At each end of a 25.4 mm bore air cylinder a block traps air so that the piston lands softly, then bleeds it past an adjustable needle; that makes 2,000 blocks a year. With the joint face to head or cap as datum, the neighbours are a pilot 19 mm across and 3 mm long with a 12.5 mm air chamber in it, sealed by an 18.5 x 1.5 mm O-ring; the tube on the other side, sealed by a 23 x 1.5 mm O-ring; and four 4.76 mm tie rods on a 26 mm square. An 11.1 mm plug on the piston enters a U-cup 15.9 mm outside and 3.2 mm high. The needle comes in from one side: #10-32 thread, then a 3.55 mm land with an O-ring, then a 20 degree taper, kept in by a 1.6 x 12.7 mm spring pin. The pin's end stands 1.7 mm out of the joint face and clocks the block in a socket of head or cap, 2 mm across and 2.2 mm deep, 11 mm from the centre toward the face where the needle enters and 9 mm across, on the needle's side. Trapped air reaches 25 bar.

Everything here depends on fitting an air path between seals, so I mill the block from 35 mm square 6061-T6 and cut the spigot and both seal grooves in one set-up.

The body is 13 mm thick, with a 25.3 x 4.5 mm spigot for the tube. The U-cup snaps through a 14.3 mm mouth into its groove, and an 11.5 mm bore backs its heel.

Trapped air enters a 1.5 mm hole in the spigot's end. The hole runs between the two grooves, with 0.9 mm of metal to the cup's and 1.2 mm to the O-ring's. It meets the needle just ahead of a 1.6 mm seat. A second 1.5 mm hole leads on to the recess, which is 3.7 mm deep, so 0.7 mm stays open over the pilot for the air to reach the chamber.

The needle lies 7 mm off centre, between the plug's bore and a tie rod. A cone of 30 degrees half angle leads its O-ring into a 3.6 mm bore. The pilot's O-ring lies in a gland 1.2 mm deep, for 20% squeeze.

The part in OpenSCAD (millimetres):

```openscad
// Cushion block. Head or cap meets it at z = 0; the tube goes over its spigot.

$fn = 96;
eps = 0.01;

DRILL_POINT = 140;  // carbide drills
NO_10_D = 4.83;
NO_10_DRILL = 4.05;
EDGE = 0.3;  // broken edges
MOUTH = 0.4;  // lead-in at the mouths of holes
END_W = 35;
END_CORNER = 1;
BLOCK_H = 13;
TIE_PITCH = 26;
PILOT_BORE = 19.05;  // centres head and cap in the blocks
PILOT_D = 19;
PILOT_H = 3;
PILOT_GAP = 0.7;  // over the pilot's end, where the air from the needle comes out
SPIGOT_D = 25.3;
SPIGOT_H = 4.5;
BLOCK_TIE_HOLE = 5;
SEAL_LIP = 1.2;  // metal in front of a seal's groove
CUSHION_BORE = 11.5;  // backs the cushion seal's heel
CUSHION_MOUTH_D = 14.3;  // the seal snaps in through this
NEEDLE_Y = 7;
NEEDLE_THREAD_DEPTH = 6.4;
NEEDLE_THREAD_DRILLED = 7.6;
NEEDLE_BORE = 3.6;  // its O-ring passes clear of the thread
NEEDLE_DRILL = 3.4;
NEEDLE_REAMED = 12.4;
NEEDLE_LEAD_IN = 30;  // half angle of the cone that leads the O-ring into that bore
NEEDLE_SEAT_DEPTH = 13;
ORIFICE_D = 1.6;
ORIFICE_END = 15.4;
BYPASS_D = 1.5;  // from the tube to the needle, and on to the port
BYPASS_X = -5.5;
BYPASS_Y = 7.9;
OUTLET_X = -3;
PIN_D = 1.6;
PIN_L = 12.7;
PIN_DEPTH = 6.5;  // behind the needle's face
PIN_OFFSET = 2;  // beside its axis
PIN_PROUD = 1.7;  // out of the block
CUP_GROOVE_W = 4;
CUSHION_CUP_OD = 15.9;
TUBE_RING_CORD = 1.5;
PILOT_RING_CORD = 1.5;
SQUEEZED = 0.8;  // an O-ring's groove, in cords
GROOVE_WIDTH = 1.4;
TUBE_GROOVE_D = 23.15;  // leaves some squeeze with the spigot off centre in the widest tube
TIES = [for (p = [[-1, -1], [1, -1], [1, 1], [-1, 1]]) p * TIE_PITCH / 2];
PILOT_DEPTH = PILOT_H + PILOT_GAP;
GLAND_D = PILOT_D + 2 * GROOVE_WIDTH * PILOT_RING_CORD;  // round the pilot, for its O-ring
GLAND_DEPTH = SQUEEZED * PILOT_RING_CORD;
BLOCK_TOP = BLOCK_H + SPIGOT_H;
CUSHION_GROOVE_Z = BLOCK_TOP - SEAL_LIP - CUP_GROOVE_W;
TUBE_GROOVE_W = GROOVE_WIDTH * TUBE_RING_CORD;
TUBE_GROOVE_Z = BLOCK_TOP - SEAL_LIP - TUBE_GROOVE_W;
NEEDLE_CONE_L = NO_10_DRILL / 2 / tan(NEEDLE_LEAD_IN);
PIN_X = PIN_DEPTH - END_W / 2;
PIN_Y = NEEDLE_Y + PIN_OFFSET;

function point_length(d) = d / 2 / tan(DRILL_POINT / 2);

// A blind hole down from z = 0, with its drill point.
module drill(d, depth, point) {
    tip = is_undef(point) ? point_length(d) : point;
    rotate_extrude()
        polygon([[0, eps], [d / 2, eps], [d / 2, -depth], [0, -depth - tip]]);
}

// A flat-bottomed hole, with a chamfer at its mouth.
module bore(d, depth, mouth = 0) {
    translate([0, 0, -depth])
        cylinder(d = d, h = depth + eps);
    if (mouth > 0)
        countersink(d, mouth);
}

module countersink(d, mouth = MOUTH) {
    translate([0, 0, -mouth - eps])
        cylinder(r1 = d / 2 - eps, r2 = d / 2 + mouth + eps, h = mouth + 2 * eps);
}

// A square groove round the z axis, from z upward.
module groove(z, width, root_d, outer_d) {
    translate([0, 0, z])
        difference() {
            cylinder(d = outer_d, h = width);
            translate([0, 0, -eps])
                cylinder(d = root_d, h = width + 2 * eps);
        }
}

module underside() {
    rotate([180, 0, 0])
        children();
}

// The blank of head, block or cap, with its edges broken.
module square_end(height) {
    at = END_W / 2 - END_CORNER;
    hull()
        for (x = [-at, at], y = [-at, at])
            translate([x, y, 0]) {
                cylinder(r = END_CORNER - EDGE, h = height);
                translate([0, 0, EDGE])
                    cylinder(r = END_CORNER, h = height - 2 * EDGE);
            }
}

module spigot() {
    r = SPIGOT_D / 2;
    rotate_extrude()
        polygon([[0, 0], [r, 0], [r, BLOCK_TOP - MOUTH], [r - MOUTH, BLOCK_TOP], [0, BLOCK_TOP]]);
}

difference() {
    union() {
        square_end(BLOCK_H);
        spigot();
    }

    groove(TUBE_GROOVE_Z, TUBE_GROOVE_W, TUBE_GROOVE_D, END_W);

    translate([0, 0, BLOCK_TOP]) {
        bore(CUSHION_BORE, BLOCK_TOP);
        bore(CUSHION_MOUTH_D, SEAL_LIP + eps, MOUTH);
    }
    translate([0, 0, CUSHION_GROOVE_Z])
        cylinder(d = CUSHION_CUP_OD, h = CUP_GROOVE_W);

    underside() {
        bore(GLAND_D, GLAND_DEPTH);
        translate([0, 0, -GLAND_DEPTH])
            bore(PILOT_BORE, PILOT_DEPTH - GLAND_DEPTH, EDGE);
        translate([PIN_X, -PIN_Y, 0]) {
            drill(PIN_D, PIN_L - PIN_PROUD);
            countersink(PIN_D, EDGE);
        }
        translate([OUTLET_X, -NEEDLE_Y, 0])  // from behind the needle's seat to the port
            drill(BYPASS_D, BLOCK_H / 2);
    }

    for (p = TIES)
        translate(p) {
            translate([0, 0, BLOCK_H])
                bore(BLOCK_TIE_HOLE, BLOCK_H + eps, MOUTH);
            underside()
                countersink(BLOCK_TIE_HOLE);
        }

    // needle's thread, bore and seat
    translate([-END_W / 2, NEEDLE_Y, BLOCK_H / 2])
        rotate([0, -90, 0]) {
            drill(NO_10_DRILL, NEEDLE_THREAD_DRILLED, NEEDLE_CONE_L);
            bore(NO_10_D, NEEDLE_THREAD_DEPTH, EDGE / 2);
            bore(NEEDLE_BORE, NEEDLE_REAMED);
            bore(NEEDLE_DRILL, NEEDLE_SEAT_DEPTH);
            bore(ORIFICE_D, ORIFICE_END);
        }

    translate([BYPASS_X, BYPASS_Y, BLOCK_TOP])  // trapped air comes down here to the needle
        drill(BYPASS_D, BLOCK_TOP - BLOCK_H / 2);
}
```
